- Surrounds a microscope objective, and houses the small motor that turns its correction collar and the heater that keeps it at 38 °C.
- All heights are from the face on which the objective seats; radii are from the lens axis.
- Objective barrel: 28 mm. Ring heater: 32 mm outside, from 8 to 16 mm up, with two wires that must reach the underside.
- Collar: begins at 18.5 mm. Its gear, 39 mm over the teeth, lies from 20 to 24 mm.
- Motor: 10 mm across, from 1.5 to 19.5 mm up, 23 mm off the axis. Its pinion is 9 mm over the teeth.
- Underneath, a contact disc of 59.8 mm, 1 mm thick, takes current; its face lies 0.4 mm up.
- A cap closes the top from 28 mm up and slips over the outside.
- The whole passes into a 68 mm opening. Water may drip on it.
- 480 a year.

Nearly everything here is round about the lens axis, so I turn it from both ends in 6061-T6, which also spreads the heater's warmth, and anodise it.

The outside is 62 mm, which leaves room for the cap in the 68 mm opening. The pinion's teeth reach 23 + 4.5 = 27.5 mm from the axis. The gear room is bored to 29 mm radius, so they run 1.5 mm clear inside a 2 mm wall.

Its floor is at 18 mm, half a millimetre under the collar. Below it the bore steps from 32.1 mm for the heater to 28.1 mm for the barrel, and the step carries the heater.

Two holes are off centre. The motor's, 10.1 mm, keeps 1.9 mm of metal to the heater's bore. The other, 3.5 mm, breaks into that bore on purpose, and lets the wires down to the contact disc.

The disc lies in a recess 60 mm wide and 1.3 deep, inside a 1 mm lip. This lip ends 0.2 mm up. If it were level with the objective's own shoulder, any error in turning or bonding could let it land first and keep the objective off its seat. The recess's floor is 1.5 mm up, and the disc's face, 0.4 mm up, still lies 0.2 mm inside the lip.

CAD program (CadQuery, mm):

```python
"""Objective casing."""

import cadquery as cq

CASING_D = 62
CASING_H = 30
BARREL_D = 28
COLLAR_D = 32
COLLAR_TEETH = 76
COLLAR_PINION = 16
COLLAR_MODULE = 0.5
COLLAR_MOTOR_X = (COLLAR_TEETH + COLLAR_PINION) * COLLAR_MODULE / 2
CASING_FLOOR, CAP_T, HEATER_Z, COLLAR_MOTOR_D, COLLAR_MOTOR_Z = 18, 2, 8, 10, 1.5
CASING_LIP_Z = 0.2  # the lip ends short of the seat, so that the objective's shoulder lands first
CASING_SECTION = [(BARREL_D / 2 + 0.05, COLLAR_MOTOR_Z), (CASING_D / 2 - 1, COLLAR_MOTOR_Z), (CASING_D / 2 - 1, CASING_LIP_Z), (CASING_D / 2, CASING_LIP_Z), (CASING_D / 2, CASING_H - CAP_T), (CASING_D / 2 - 2, CASING_H - CAP_T),
                  (CASING_D / 2 - 2, CASING_FLOOR), (COLLAR_D / 2 + 0.05, CASING_FLOOR), (COLLAR_D / 2 + 0.05, HEATER_Z), (BARREL_D / 2 + 0.05, HEATER_Z)]
HEATER_WELL = (-COLLAR_D / 2 - 1.4, 0)  # the motor's pins and the heater's two wires are soldered to the back of the contact ring

casing = (
    cq.Workplane("XZ")
    .polyline(CASING_SECTION)
    .close()
    .revolve(360, (0, 0, 0), (0, 1, 0))
    .copyWorkplane(cq.Workplane("XY", origin=(0, 0, CASING_FLOOR)))
    .pushPoints([(COLLAR_MOTOR_X, 0)])
    .hole(COLLAR_MOTOR_D + 0.1, CASING_FLOOR - COLLAR_MOTOR_Z)
    .copyWorkplane(cq.Workplane("XY", origin=(0, 0, CASING_FLOOR)))
    .pushPoints([HEATER_WELL])
    .hole(3.5, CASING_FLOOR)
)

result = casing
```
